The lid of a bought food box, 1.4 mm of soft polypropylene, has to carry the propeller pylon and aerial of a small radio-controlled boat. This part stiffens it from below. One is needed. The datum is the lid's middle, x forward, y to port.

- Pylon: two 2.2 mm screws from below at (-55.5, 0) and (-37, 0), with up to 10 N of pull on one.
- Leads: a connector 8.5 mm across its corners passes at (-4.5, 0).
- Aerial: a 5 mm spacer at (10, 44.5). Its tip, 130 mm above the lid when pushed in, may be knocked with 5 N.
- Hanging below: a radio, 42 x 56 mm, centred at (23.5, 0), and a fuse holder, 8 x 26 mm, centred at (-60, -32).
- Room: inside the lid's rib, 68.7 mm from the middle on each side.
- The lid is drilled by hand, and its holes must match.

CNC-milled sheet gives accurate holes, so the plate can be laid in the lid and used as its drilling template. That answers the hand drilling without a separate jig.

I choose 2 mm clear polycarbonate, which is tough enough not to crack at the holes. It must not be laser-cut: its edges would char and give off harmful fumes. The aerial knock governs: with the aerial pushed in, its bending stress is an estimated 30 MPa, about half of yield. Drawn out by 105 mm, the same knock would give about 54 MPa, close to yield. Both are still to be tested. The pylon's 10 N is minor.

The outline joins only what needs support: a 46 x 60 mm field for the radio, a lobe round the aerial, a strip under the pylon and an arm for the fuse. Its aft edge at x = -68.5 lies 0.2 mm from the lid's rib, which places the template fore and aft. Corners are rounded to 4 mm.

The holes are 2.4 mm for the screws, 9 mm for the connector and 5.1 mm for the spacer.

The model, in CadQuery:

```python
"""Deck plate."""

import cadquery as cq

FOOT_SCREW_X = (-55.5, -37)
FOOT_HOLE = 2.4
AERIAL_X, AERIAL_Y = 10, 44.5
AERIAL_HOLE = 5.1
DECK_T, DECK_CORNER = 2, 4  # a clear plate under the lid backs pylon and aerial, carries radio and fuse, and is the template for the lid's holes
DECK_OUTLINE = [(-68.5, -47), (-53, -47), (-53, -19), (-10, -19), (1, -30), (47, -30), (47, 30), (20, 57), (0, 57), (-38, 19), (-68.5, 19)]  # its aft edge lies at the lid's rib
ENTRY_X = -4.5
ENTRY_D = 9  # the hole passes a servo plug


def deck_holes():
    """The four holes that lid and deck plate share: diameter and place."""
    return [*((FOOT_HOLE, (x, 0)) for x in FOOT_SCREW_X), (ENTRY_D, (ENTRY_X, 0)), (AERIAL_HOLE, (AERIAL_X, AERIAL_Y))]


plate = cq.Workplane("XY").polyline(DECK_OUTLINE).close().extrude(DECK_T).edges("|Z").fillet(DECK_CORNER)
for diameter, place in deck_holes():
    plate = plate.cut(cq.Workplane("XY").moveTo(*place).circle(diameter / 2).extrude(DECK_T))

result = plate
```
